We need a ring that clamps a robot's main bearing and keeps its grease and dust from the cleanroom. It lies on the end of a 139.9 mm column with a 120 mm bore and eight M3 threads on a 130 mm circle. Call that end zero.

The bearing's outer ring lies 1.5 mm below, on a ledge of 111 mm bore. A laminated shim goes on top of the ring, and both must be nipped by 0.04 mm. The shim is 0.7 mm as bought and is peeled in leaves of 0.025 mm to suit each bearing: to 0.3 mm for a ring of full width. The bearing has its own seals, and a fan draws air out of the robot's body through a filter. The turning shaft has a 91 mm collar from -1.5 to 2 mm and a 70 mm neck above it. The arm sweeps past at 7.5 mm. Overturning pulls the ring upward on one side with about 1 kN. Nothing may rub, and the top gets wiped. Make 60 a year.

All its features but the screw holes share one axis, so it is turned from 6061 tube, nose first, and then drilled and countersunk.

The nose is 119.9 mm outside and 111 mm inside, so it presses on the outer ring just as the ledge does from below. It is 1.24 mm long: the 1.5 mm depth, less the shim, plus the nip. A ring only 0.05 mm narrow would lose that nip, so the depth to the ring and the length of the nose are measured first, and the shim is peeled to their difference plus 0.04 mm. When the flange then seats on the column, the bearing is clamped.

Dust has to turn two corners to get out. A 92 mm recess surrounds the shaft's collar, and a lip with a 71 mm bore lies over it, with 0.5 mm of gap everywhere. That never touches, but it is no seal: it only slows the dust. The bearing's own seals hold the grease, and the fan sees to it that any air that leaks past them goes inward.

The flange is 6 mm thick, which leaves 1.5 mm to the arm. Eight M3 screws share the pull at about 435 N for the worst one. But the ring pushes 7.3 mm inside their circle, and the flange heels on its rim 4.4 mm outside it, so that screw can feel up to 11.7 / 4.4 = 2.7 times as much, 1.2 kN. A countersunk M3 of class 8.8 bears 0.8 x 5.03 mm² x 640 MPa = 2.6 kN, so it holds. Their countersunk heads and the 1 mm chamfer leave a top that wipes clean.

CAD program (CadQuery, mm):

```python
"""Column cap."""

import cadquery as cq

LEAD_IN = 0.5
LARGE_PILOT_PLAY = 0.12
RING_NIP = 0.04  # what a cap squeezes its outer rings by, when its flange seats
NIP_SHIM_T = 0.3
GAP = 0.5  # labyrinth gap between pieces that move
CLEARANCE = {3: 3.4, 4: 4.5, 5: 5.5, 6: 6.6, 8: 9}
SUNK_HEAD = 2.24  # ISO 10642 head, in diameters
COLUMN_D = 140
COLUMN_TOP = 383.5
COLUMN_CAP_T = 6
COLUMN_CAP_Z = COLUMN_TOP - COLUMN_CAP_T
MAIN_BEARING_Z = 360
MAIN_SHOULDER_D = 111
OUTPUT_D = 70
OUTER_COLLAR_D = 91
OUTER_COLLAR_T = 3.5
MAIN_BEARING_OUTSIDE = 120
MAIN_BEARING_WIDTH = 16

FLANGE_EDGE = 1
OUTPUT_WAY = OUTPUT_D + 2 * GAP
OUTER_COLLAR_Z = MAIN_BEARING_Z + MAIN_BEARING_WIDTH

bottom = OUTER_COLLAR_Z - COLUMN_CAP_Z + NIP_SHIM_T - RING_NIP
collar_top = OUTER_COLLAR_Z + OUTER_COLLAR_T + GAP - COLUMN_CAP_Z
pilot_r = (MAIN_BEARING_OUTSIDE - 0.1) / 2
flange_r = (COLUMN_D - LARGE_PILOT_PLAY) / 2
shoulder_r = MAIN_SHOULDER_D / 2
collar_r = (OUTER_COLLAR_D + 2 * GAP) / 2
way_r = OUTPUT_WAY / 2

# Half section (r, z), with a lead-in on every edge and a larger one on the flange's rim
COLUMN_CAP = [
    (pilot_r - LEAD_IN, bottom),
    (pilot_r, bottom + LEAD_IN),
    (pilot_r, 0),
    (flange_r - LEAD_IN, 0),
    (flange_r, LEAD_IN),
    (flange_r, COLUMN_CAP_T - FLANGE_EDGE),
    (flange_r - FLANGE_EDGE, COLUMN_CAP_T),
    (way_r + LEAD_IN, COLUMN_CAP_T),
    (way_r, COLUMN_CAP_T - LEAD_IN),
    (way_r, collar_top + LEAD_IN),
    (way_r + LEAD_IN, collar_top),
    (collar_r, collar_top),
    (collar_r, LEAD_IN),
    (collar_r + LEAD_IN, 0),
    (shoulder_r, 0),
    (shoulder_r, bottom + LEAD_IN),
    (shoulder_r + LEAD_IN, bottom),
]

cap = cq.Workplane("XZ").polyline(COLUMN_CAP).close().revolve(360, (0, 0, 0), (0, 1, 0))

# Countersunk screws, between the bearing and the column's outside
cap = (
    cap.faces(">Z")
    .workplane(origin=(0, 0, COLUMN_CAP_T))
    .polarArray((COLUMN_D + MAIN_BEARING_OUTSIDE) / 4, 0, 360, 8)
    .cskHole(CLEARANCE[3], SUNK_HEAD * 3, 90)
)

result = cap
```
